The free end of a 6.35 mm lead screw needs a support that keeps it in line but takes no thrust. From the screw's axis and the bracket's inner face, the screw's full diameter runs 1 mm in, then a 5 mm tip continues to 7.5 mm; it turns in a ball bearing of 5 x 13 x 4 mm that starts 1.5 mm in. The base is 27.5 mm below the axis and ends 9 mm beyond the inner face, with two M3 screws from below, 4.5 mm in and 25 mm apart. A 15 mm wide guide rail, its top 20 mm below the axis, runs 7.5 mm into the bracket and is the reference for its sideways position. The carriage, driven with up to 135 N, may strike the inner face, and load plates pass over the bracket 11 mm above the axis. Indoor use, 2,000 a year.

The rail is already the reference, so the bracket needs no dowels: its window is 15.05 mm wide and fits over the rail's end. It is milled from 6061 flat bar in three set-ups, then anodised.

It is 9 mm thick, level with the end of the base. The bearing's seat is 12.99 mm, a light press, and 5.5 mm deep: 1.5 mm of recess for the screw's end plus the bearing's 4 mm. The remaining 3.5 mm is a floor with a 10.5 mm hole, which the outer ring is pressed against while the tip stays free to slide.

The top is an arch of 9.5 mm radius. That leaves 3 mm of wall round the bearing and 1.5 mm under a passing load plate. Below the bearing the bracket widens to 35 mm, so that the M3 holes have metal on both sides of the window.

The model, in build123d:

```python
"""End bracket. Origin on the screw's axis at the outer face; z points to the carriage and y up."""

from build123d import *

WIDTH = 35
EDGE = 0.3  # chamfer on milled edges and at the mouths of seats
TAP_DRILL = {1.6: 1.25, 3: 2.5}
RAIL_W = 15
END_T, ARCH_R, SHOULDER_DROP, SHOULDER_R = 9, 9.5, 7, 3
FOOT_DROP = 27.5  # from the screw down to the brackets' feet
FOOT_X, FOOT_TAP, FOOT_DRILL = 12.5, 6.5, 8  # M3 from below
WINDOW_W, WINDOW_DROP = RAIL_W + 0.05, 18.5  # the rail's end locates the end bracket
RELIEF_D, RELIEF_SPOTS = 3, [(-RAIL_W / 2, -17.4), (RAIL_W / 2, -17.4)]
TIP_RECESS = 1.5
TIP_SEAT_PRESS, TIP_HOLE = 0.01, 10.5  # the tip bearing is pressed against the floor of its M7 seat
TIP_BEARING = (5, 13, 4, 7.6)  # 695
TIP_SEAT_D = TIP_BEARING[1] - TIP_SEAT_PRESS
TIP_SEAT_DEPTH = TIP_RECESS + TIP_BEARING[2]
HIGH = (Align.CENTER, Align.CENTER, Align.MAX)


def facing(origin, normal):
    """A work plane on a face; holes go in against its normal."""
    return Plane(origin, z_dir=normal)


def blind_thread(thread, tap_depth, drill_depth):
    """The room of a blind tapped hole, from z = 0 downward."""
    with BuildPart() as room:
        Cylinder(thread / 2, tap_depth, align=HIGH)
        Cylinder(TAP_DRILL[thread] / 2, drill_depth, align=HIGH)
    return room.part


def rail_window(width):
    """Where the rail runs into a bracket, with drilled reliefs at its corners."""
    with BuildSketch() as window:
        with Locations((0, -WINDOW_DROP)):
            Rectangle(width, FOOT_DROP, align=(Align.CENTER, Align.MAX))
        with Locations(*RELIEF_SPOTS):
            Circle(RELIEF_D / 2)
        with Locations((-width / 2, -FOOT_DROP), (width / 2, -FOOT_DROP)):
            RegularPolygon(EDGE, 4)  # lead-in
    return window.sketch


foot_hole, window = blind_thread(3, FOOT_TAP, FOOT_DRILL), rail_window(WINDOW_W)
with BuildPart() as bracket:
    with BuildSketch() as outline:
        with Locations((0, -SHOULDER_DROP)):
            Rectangle(WIDTH, FOOT_DROP - SHOULDER_DROP, align=(Align.CENTER, Align.MAX))
        Rectangle(2 * ARCH_R, SHOULDER_DROP, align=(Align.CENTER, Align.MAX))
        Circle(ARCH_R)
        fillet(outline.vertices().filter_by_position(Axis.Y, -SHOULDER_DROP - 0.1, -SHOULDER_DROP + 0.1), SHOULDER_R)
    extrude(amount=END_T)
    with Locations((0, 0, END_T)):
        CounterBoreHole(TIP_HOLE / 2, TIP_SEAT_D / 2, TIP_SEAT_DEPTH)  # seat of the 695 bearing
    ends = bracket.edges().filter_by(Plane.XY).group_by(Axis.Z)
    chamfer(ends[0] + ends[-1], EDGE)
    extrude(window, amount=END_T, mode=Mode.SUBTRACT)
    with Locations(*[facing((x, -FOOT_DROP, END_T / 2), (0, -1, 0)) for x in (-FOOT_X, FOOT_X)]):
        add(foot_hole, mode=Mode.SUBTRACT)

result = bracket.part
```
